We need the upper half of a small quadcopter's body, joining its roof to a narrow waist. Heights are from the underside of the base tray, 1.2 above the ends of its feet, positions from the aircraft's vertical axis.

The roof's rim is at 65, 57 square outside and 54.9 inside. Its bosses end at 64.5 and take 1.4 mm screws from below at (22.3, ±16.3), (-22.3, 16.3) and (-16.3, -22.3). On each side a magnet, 7 wide, stands in a slot open downward, its underside at 66.9 and 24.7 to 28.2 out. It must not drop out, and two 0.8 mm leads pass under its middle.

At the waist a light ring, 20.7 square, ends at 37, with an 18.4 square spigot 0.7 higher. A lamp board's top is at 35.4; its socket, 5.5 x 3.4, stands up at (-4.8, 4.8), turned 45°. Two 1.7 mm screws come up at (5.6, 5.6) and (-5.6, -5.6). The lamp board and lower body have 2.0 holes at (5.6, -5.6) for locating. Plugs pass through a central 10 mm hole.

When folded, propeller hubs reach 11.5 from the axis at height 36. Volume is 100,000 a year.

The folded hubs force a narrow neck and the roof needs a wide rim, so the shell is a square funnel. It grows from 20.6 at the waist to 56.4 at the top, along an arc of about 30 radius. It is moulded in ABS and draws along its axis.

The wall is 0.9 under the flutes, which are 0.2 deep and fade toward the rim; beside the ring's recess at the neck it thins to 0.8. Short lips at the corners enter the roof with 0.5 clear and guide it on.

The roof screws sit in wells sunk into the funnel from outside, each with a 1 mm floor under its head. With one screw off the pattern, the body fits one way only.

Two small posts on each side rise to 0.05 below the magnet and shut its slot. The 2.4 gap between them passes the leads.

At the neck a deck carries a recess for the ring's spigot, two 3.5 bosses for the waist screws and a 1.85 locating peg. A slot in the deck clears the lamp board's socket.

The part in CadQuery (millimetres):

```python
"""Upper body."""

import math
import cadquery as cq

CUBE = 72
WALL, THIN = 1, 0.9
DRAFT = 1
RIM_R = 3
RIM_H = 7
QUARTERS = (0, 90, 180, 270)
HINGE_X, HINGE_DROP = 30, 6
HINGE_Z = CUBE - HINGE_DROP
BARREL_R = 1.7
STOP_X = HINGE_X - BARREL_R
EAR_OUT = 19.5
MAGNET_FACE = (5, 3)  # long and high; a pair of magnets holds each panel level
MAGNET_FLANGE = 7
MAGNET_STEP = 0.8
MAGNET_RISE = 2.4
MAGNET_FOOT = MAGNET_RISE - MAGNET_FACE[1] / 2
WIRE_SLOT = 2.2
COVER_Z = CUBE - RIM_H
BODY_HALF, WAIST_HALF, WAIST_R = 28.2, 10.3, 2.3
WAIST_Z = 36.6
RING_Z = (35, 37)
FLANGE = 1
FLARE_WALL = THIN  # under the flutes
FLUTES, FLUTE_DEEP, FLUTE_SHARE = 8, 0.2, 0.5
LIP_HALF, LIP_H = 26.95, 0.7
RING_LIP = 9.2
SPIGOT = 0.7
WAIST_HOLE = 10  # passes the battery socket and the video plug
WAIST_SCREWS = [(5.6, 5.6), (-5.6, -5.6)]
WAIST_KEY = (5.6, -5.6)  # a peg that lets the lamp board and the lower body go on one way only
CLEAR = 1.6
WELL_D = 3
WAIST_PILOT, WAIST_CLEAR, WAIST_BOSS = 1.35, 2, 3.5  # for 1.7 tapping screws
SIDE_SCREWS = [(sx * 22.3, sy * 16.3) for sx in (1, -1) for sy in (1, -1)]
COVER_SCREWS = [*SIDE_SCREWS[:3], SIDE_SCREWS[3][::-1]]  # one stands round the corner, so that the upper body goes on one way only
COVER_SEAT = 63.5  # with the base fitted, a driver leans 7 deg to pass it
PCB = 0.8
PLUG_PITCH = 1.25
LAMP_Z = 34.6
LAMP_CORNER, LAMP_TURN = 6.8, 45  # the lamp board's socket lies across its free corner, this far from the middle


def rounded_square(half, radius, z):
    """The outline of a rounded square at a height."""
    flat = half - radius
    bend = flat + radius * math.sqrt(0.5)
    return (
        cq.Workplane("XY", origin=(0, 0, z))
        .moveTo(half, -flat)
        .lineTo(half, flat)
        .threePointArc((bend, bend), (flat, half))
        .lineTo(-flat, half)
        .threePointArc((-bend, bend), (-half, flat))
        .lineTo(-half, -flat)
        .threePointArc((-bend, -bend), (-flat, -half))
        .lineTo(flat, -half)
        .threePointArc((bend, -bend), (half, -flat))
        .close()
    )


def pegs(places, d, zs, draft=0):
    """Round bosses or core pins, d across at the first height and narrowing to the second."""
    high = abs(zs[1] - zs[0])
    base, way = cq.Vector(0, 0, 0), cq.Vector(0, 0, math.copysign(1, zs[1] - zs[0]))
    if draft:
        peg = cq.Solid.makeCone(d / 2, d / 2 - high * math.tan(math.radians(draft)), high, base, way)
    else:
        peg = cq.Solid.makeCylinder(d / 2, high, base, way)
    return (
        cq.Workplane("XY", origin=(0, 0, zs[0]))
        .pushPoints(places)
        .eachpoint(lambda loc: peg.moved(loc), True, True)
    )


UPPER = (COVER_Z - FLANGE, RING_Z[1])


def flare_arc(flare):
    """Radius of a flare's side, the way from the waist to its rim, and the angle at the rim."""
    rise, spread = flare[0] - WAIST_Z, BODY_HALF - WAIST_HALF
    radius = (rise ** 2 + spread ** 2) / (2 * spread)
    return radius, math.copysign(1, rise), math.asin(abs(rise) / radius)


def corner_radius(half):
    return WAIST_R + (RIM_R - WAIST_R) * (half - WAIST_HALF) / (BODY_HALF - WAIST_HALF)


def flute_offset(half, number):
    """How far a flute lies from the middle of its side, where the body is this wide."""
    return (half - corner_radius(half)) * (2 * number + 1 - FLUTES) / FLUTES


def fluted_square(half, deep, z):
    radius = corner_radius(half)
    flat, cut = half - radius, FLUTE_SHARE * (half - radius) / FLUTES
    bend = flat + radius * math.sqrt(0.5)
    section = cq.Workplane("XY", origin=(0, 0, z)).moveTo(half, -flat)
    for turn in QUARTERS:
        c, s = math.cos(math.radians(turn)), math.sin(math.radians(turn))
        at = lambda x, y: (c * x - s * y, s * x + c * y)
        for y in (flute_offset(half, k) for k in range(FLUTES)):
            section = section.lineTo(*at(half, y - cut)).threePointArc(at(half - deep, y), at(half, y + cut))
        section = section.lineTo(*at(half, flat)).threePointArc(at(bend, bend), at(flat, half))
    return section.close()


def flare_skin(flare):
    """The outside of one half of the hourglass; the flutes fan out and die away toward the rim."""
    radius, way, rim_angle = flare_arc(flare)
    neck_angle = math.asin(abs(flare[1] - WAIST_Z) / radius)
    depths = (1, 1, 1, 1, 0.9, 0.6, 0.25, 0.06, 0.04, 0.04)
    sections = []
    for k, share in enumerate(depths):
        angle = neck_angle + (rim_angle - neck_angle) * k / (len(depths) - 1)
        half = WAIST_HALF + radius * (1 - math.cos(angle))
        sections.append(fluted_square(half, share * FLUTE_DEEP, WAIST_Z + way * radius * math.sin(angle)))
    skin = cq.Workplane(obj=cq.Solid.makeLoft([section.val() for section in sections]))
    return skin.union(sections[-1].extrude(way * FLANGE))


def flare_room(flare, wall):
    """All that lies more than wall inside a flare, from its deck to past its rim."""
    radius, way, _ = flare_arc(flare)
    deck = flare[1] + way * (SPIGOT + 0.2 + WALL * wall / FLARE_WALL)
    mouth = LIP_HALF - WALL * wall / FLARE_WALL
    arcs = [radius + wall * (1 + share * FLUTE_DEEP / FLARE_WALL) for share in (1, 1, 1, 0.9, 0.6, 0.25, 0.06, 0.04)]  # thicker where the flutes are deep
    first, last = math.asin(abs(deck - WAIST_Z) / arcs[0]), math.acos((WAIST_HALF + radius - mouth) / arcs[-1])
    sections = []
    for k, arc in enumerate(arcs):
        angle = first + (last - first) * k / (len(arcs) - 1)
        half = WAIST_HALF + radius - arc * math.cos(angle)
        sections.append(rounded_square(half, corner_radius(half) - WALL * wall / FLARE_WALL, WAIST_Z + way * arc * math.sin(angle)))
    room = cq.Workplane(obj=cq.Solid.makeLoft([section.val() for section in sections]))
    return room.union(sections[-1].extrude(way * 5))


def flare_shell(flare):
    """One half of the hourglass: locating lips at its rim, a seat for the ring and a deck at its neck."""
    way = flare_arc(flare)[1]
    rim, neck = flare[0] + way * FLANGE, flare[1]
    gap = cq.Workplane("XY", origin=(0, 0, rim)).box(2 * BODY_HALF, 2 * EAR_OUT + 1, 4 * LIP_H)
    lips = (
        rounded_square(LIP_HALF, RIM_R - WALL, rim)
        .extrude(way * LIP_H)
        .cut(gap)
        .cut(gap.rotate((0, 0, 0), (0, 0, 1), 90))
    )
    return (
        flare_skin(flare)
        .union(lips)
        .cut(flare_room(flare, FLARE_WALL))
        .cut(rounded_square(RING_LIP + 0.1, WAIST_R - WALL, neck).extrude(way * (SPIGOT + 0.2)))
        .cut(pegs([(0, 0)], WAIST_HOLE, (neck, neck + way * 3)))
    )


PLUG_THICK = 2.4


def plug_half(count):
    return (count - 1) * PLUG_PITCH / 2 + 1


deck = RING_Z[1] + SPIGOT + 0.2
wells = pegs(COVER_SCREWS, WELL_D + 2 * WALL + 0.2, (RING_Z[1] + 19, COVER_SEAT + WALL), 0.6).intersect(
    flare_room(UPPER, FLARE_WALL / 2)
)
body = (
    flare_shell(UPPER)
    .union(wells)
    .cut(pegs(COVER_SCREWS, WELL_D + 0.2, (RING_Z[1] + 19, COVER_SEAT), 0.6))
    .cut(pegs(COVER_SCREWS, CLEAR, (COVER_SEAT, COVER_Z)))
)

# two posts shut in each ledge magnet of the cover
post_x = (LIP_HALF - WALL + 0.05, STOP_X - MAGNET_STEP - 0.3)
post_y = (WIRE_SLOT / 2 + 0.1, MAGNET_FLANGE / 2 - 0.1)
posts = (
    cq.Workplane("XY", origin=(0, 0, COVER_Z))
    .pushPoints([(sum(post_x) / 2, side * sum(post_y) / 2) for side in (1, -1)])
    .rect(post_x[1] - post_x[0], post_y[1] - post_y[0])
    .extrude(HINGE_Z + MAGNET_FOOT - 0.05 - COVER_Z, taper=DRAFT)
)
for turn in QUARTERS:
    body = body.union(posts.rotate((0, 0, 0), (0, 0, 1), turn))

# a lead-in for the plugs, room for the lamp board's socket, the key, and bosses of the waist screws
socket_room = (
    cq.Workplane("XY", origin=(0, 0, deck))
    .box(2 * (plug_half(3) + 0.9), LAMP_CORNER + PLUG_THICK / 2 + 0.9, WALL + 0.1, centered=(True, False, False))
    .rotate((0, 0, 0), (0, 0, 1), LAMP_TURN)
)
body = (
    body.cut(pegs([(0, 0)], WAIST_HOLE + 0.8, (deck + WALL, deck + WALL - 0.45), 45))
    .cut(socket_room)
    .union(pegs([WAIST_KEY], WAIST_CLEAR - 0.15, (deck, RING_Z[0] - SPIGOT - WALL), DRAFT))
    .union(pegs(WAIST_SCREWS, WAIST_BOSS, (LAMP_Z + PCB, deck + 3.2)))
    .cut(pegs(WAIST_SCREWS, WAIST_PILOT, (LAMP_Z, deck + 4)))
)

result = body
```
